This housing holds a delivery cart's wheel drive and is also its suspension arm. One shape must serve left and right; 80 are needed a year. Datum: wheel axle, x toward the motor, z outward from the back.

- Axle at x = 0: gear of 105 mm diameter, z 26 to 40
- Layshaft at x = 63.75: gear of 137 mm, z 13 to 21; bearing 28 × 8 mm, z 4 to 12
- Motor at x = 140.25: body of 68 mm, down to z = 23
- A cover closes the case at z = 44, located within 0.03 mm
- Pivot at x = −160: two bushes, 14 mm outside, with 1 mm flanges, between cheeks 46.4 mm apart
- A 36 mm spring stands on the arm at x = −86; its 10 mm rod passes through. The arm swings 6.7° up and 3.7° down
- Tyre shock: 1,200 N straight up at x = 0, z = 84; at rest the x axis rises 15° toward the motor
- The gears run in grease
- A wall stands 4 mm behind z = 0

Gears need true bearing seats and the arm needs stiffness, so I mill both as one piece of 6061-T6. At 80 a year a casting pattern isn't worth its cost.

The outline wraps the three shafts. The hollow leaves a 5 mm floor and walls of 10 mm, or 12 round the motor. It clears the large gear by 1.5 mm. A boss rises from the floor to hold the layshaft bearing. Hollow, seat, pivot bore and dowel holes are all open from the cover's side, so one set-up keeps them true to each other. Two 4 mm dowels place the cover and nine M4 screws hold it.

The arm is 26 mm deep and 44 wide, and symmetric about x, so it works on either side. The rod's hole is 16 mm, which lets the arm swing. Bending there is 1,200 × 86 × cos 15° / (28 × 26² / 6) = 32 MPa. The offset tyre's twist adds some 10 MPa of shear in the full section; both are low.

The part in build123d (millimetres):

```python
"""Gear case."""

import math
from build123d import *

MIN_Z, MAX_Z = (Align.CENTER, Align.CENTER, Align.MIN), (Align.CENTER, Align.CENTER, Align.MAX)
FRONT = Rot(-90, 0, 0)
PITCH = {3: 0.5, 4: 0.7, 5: 0.8, 6: 1, 8: 1.25, 12: 1.75}


def sin(degrees):
    return math.sin(math.radians(degrees))


def cos(degrees):
    return math.cos(math.radians(degrees))


def polar(r, degrees):
    return Vector(r * cos(degrees), r * sin(degrees))


def lifted(places, height):
    return [place * Pos(0, 0, height) for place in places]


def around(r, angles, z=0, x=0):
    return [Pos(x, 0, z) * Pos(polar(r, a)) for a in angles]


def drill(d, places, depth=12):
    """Holes that go in at `places`, along their -z."""
    with Locations(*lifted(places, 1)):
        Cylinder(d / 2, depth + 1, align=MAX_Z, mode=Mode.SUBTRACT)


def tap(m, places, depth):
    """Blind tapped holes; the core hole goes three pitches deeper."""
    drill(m, places, depth)
    drill(m - PITCH[m], places, depth + 3 * PITCH[m])


FIRST_MODULE, PINION_TEETH, FIRST_TEETH = 1, 18, 135
SECOND_MODULE, LAYSHAFT_TEETH, OUTPUT_TEETH = 1.5, 17, 68
LAY_X = SECOND_MODULE * (LAYSHAFT_TEETH + OUTPUT_TEETH) / 2
MOTOR_X = LAY_X + FIRST_MODULE * (PINION_TEETH + FIRST_TEETH) / 2
PIVOT_X, LUG_X, LUG_T = -160, -86, 26  # the spring stands on the lug, between pivot and axle
CASE_H = 44
CASE_FLOOR = 5
AXLE_R, LAY_R, MOTOR_R, CASE_WALL = 64, 80, 47, 10
BEARINGS = {6900: (10, 13.8, 22, 6), 6000: (10, 15.1, 26, 8), 6001: (12, 17.1, 28, 8), 6004: (20, 27, 42, 12)}  # bore, inner ring, outside, width
LEAD_IN = 0.5
PINION_Z = (12, 22)
MOTOR_D = 68
CASE_SCREWS = around(AXLE_R - 5, (125, 180, 235)) + around(LAY_R - 5, (68, 100, 260, 292), x=LAY_X) + around(MOTOR_R - 6, (25, 335), x=MOTOR_X)
DOWELS = around(AXLE_R - 5, [152]) + around(MOTOR_R - 6, [0], x=MOTOR_X)
DOWEL_PRESS = 3.98
LUG_HOLE, LUG_HOLE_D = Pos(LUG_X, LUG_T / 2, CASE_H / 2) * FRONT, 16


def hull(*circles):
    """The outline round circles (x, radius) that follow each other along x."""
    bearings = [180, *[math.degrees(math.acos((r0 - r1) / (x1 - x0))) for (x0, r0), (x1, r1) in zip(circles, circles[1:])], 0]
    with BuildSketch() as outline:
        with BuildLine():
            arcs = [CenterArc((x, 0), r, a, b - a) for (x, r), a, b in zip(circles, bearings, bearings[1:])]
            for first, second in zip(arcs, arcs[1:]):
                Line(first @ 1, second @ 0)
            mirror(about=Plane.XZ)
        make_face()
    return outline.sketch


def bearing_seat(place, d, depth, relief):
    """A blind seat with a lead-in; its floor is relieved under the inner ring."""
    drill(d, [place], depth)
    drill(relief, [place], depth + 1)
    with Locations(place):
        Cone(d / 2, d / 2 + LEAD_IN, LEAD_IN, align=MAX_Z, mode=Mode.SUBTRACT)


CASE_SEAT = (Pos(LAY_X, 0, PINION_Z[0]), *BEARINGS[6001][2:], 22)

with BuildPart() as case:
    with BuildSketch() as outline:
        add(hull((0, AXLE_R), (LAY_X, LAY_R), (MOTOR_X, MOTOR_R)))
        with Locations((PIVOT_X / 2, 0)):
            SlotCenterToCenter(-PIVOT_X, LUG_T)
        fillet([v for v in outline.vertices() if abs(abs(v.Y) - LUG_T / 2) < 0.01 and LUG_X < v.X < 0], 4.5)
    extrude(amount=CASE_H)
    extrude(Pos(0, 0, CASE_H) * hull((0, AXLE_R - CASE_WALL), (LAY_X, LAY_R - CASE_WALL), (MOTOR_X, MOTOR_D / 2 + 1)), amount=CASE_H - CASE_FLOOR, dir=(0, 0, -1), mode=Mode.SUBTRACT)
    with Locations((LAY_X, 0, 0)):
        Cylinder(19, PINION_Z[0], align=MIN_Z)
    bearing_seat(*CASE_SEAT)
    drill(14, [Pos(PIVOT_X, 0, CASE_H)], CASE_H)
    drill(LUG_HOLE_D, [LUG_HOLE], LUG_T + 1)
    drill(DOWEL_PRESS, lifted(DOWELS, CASE_H), 9)
    tap(4, lifted(CASE_SCREWS, CASE_H), 11)

result = case.part
```
